The robot's hose and safety rope both pull on a water swivel at the middle of its deck, which is only 3 mm aluminium sheet. Design the stiffener under it.

Measure from the swivel's axis and the deck's underside. The swivel has a 26 mm spigot pointing down through the deck, and four M5 screws on a 57 mm circle, at 45 degrees to the robot's axes. The deck's side flanges stand 278 mm apart inside, with 3 mm inner bend radii. Openings in the deck leave you from 52 mm in front of the axis to 47 mm behind it. Cable holders begin 46 mm down.

The rope pulls with 1,300 N, 97 mm above the deck's underside, mostly rearward but at times sideways. The hose pulls the same way with 100 N, 293 mm above the underside. It's wet down there. We need 300 a year.

The rope's moment is 1,300 × 0.097 = 126 N m, and the hose's 100 × 0.293 = 29 N m: together 155 N m, half to each side. Pulled sideways, a 3 mm deck strip 100 wide would see about 385 MPa at the swivel flange's edge, beyond 5052's yield of some 190.

A channel bent from 4 mm sheet, 88 wide and 40 deep, brings that down to about 18 MPa. It lies with its web against the deck. A rearward pull twists it instead: about 91 MPa of shear, which it still bears, as 5052 yields in shear at some 110.

It is 272 long, so its ends stop where the deck's bend radii begin. The width stays inside the openings, and the depth leaves 6 mm above the cable holders.

A 26.4 hole passes the spigot. Eight holes take M5 clinch nuts: four for the swivel, and four at ±128 by ±28, far out, to tie the beam to the deck. Laser cutting and two bends need no tooling. It is anodised against the wet.

The model, in CadQuery:

```python
"""Deck beam, drawn in its place on the robot: x runs across, y rearward, and z up from the ground along the swivel's axis. The deck's underside is at z = 187."""

import cadquery as cq

CLINCH = {3: (4.2, 6.3, 1.5), 4: (5.4, 7.9, 2), 5: (6.4, 8.7, 2), 6: (8.7, 11, 4)}  # shank, body, height
DECK_Z = 190
DECK_T = 3
BEAM, BEAM_T, BEAM_SCREW = (272, 88, 40), 4, (128, 28)  # a channel under the deck takes the moments of hose and rope
SWIVEL_PCD = 57

(long, wide, deep), t, top = BEAM, BEAM_T, DECK_Z - DECK_T

inside = (
    cq.Workplane("XY", origin=(0, 0, top - deep))
    .box(long, wide - 2 * t, deep - t, centered=(True, True, False))
    .edges("|X and >Z")
    .fillet(t)
)

beam = (
    cq.Workplane("XY", origin=(0, 0, top - deep))
    .box(long, wide, deep, centered=(True, True, False))
    .edges("|X and >Z")
    .fillet(2 * t)
    .cut(inside)
)

beam = (
    beam.faces(">Z")
    .workplane(origin=(0, 0, top))
    .hole(26.4, t)
    .polarArray(SWIVEL_PCD / 2, 45, 360, 4)
    .hole(CLINCH[5][0], t)
    .rarray(2 * BEAM_SCREW[0], 2 * BEAM_SCREW[1], 2, 2)
    .hole(CLINCH[5][0], t)
)

result = beam
```
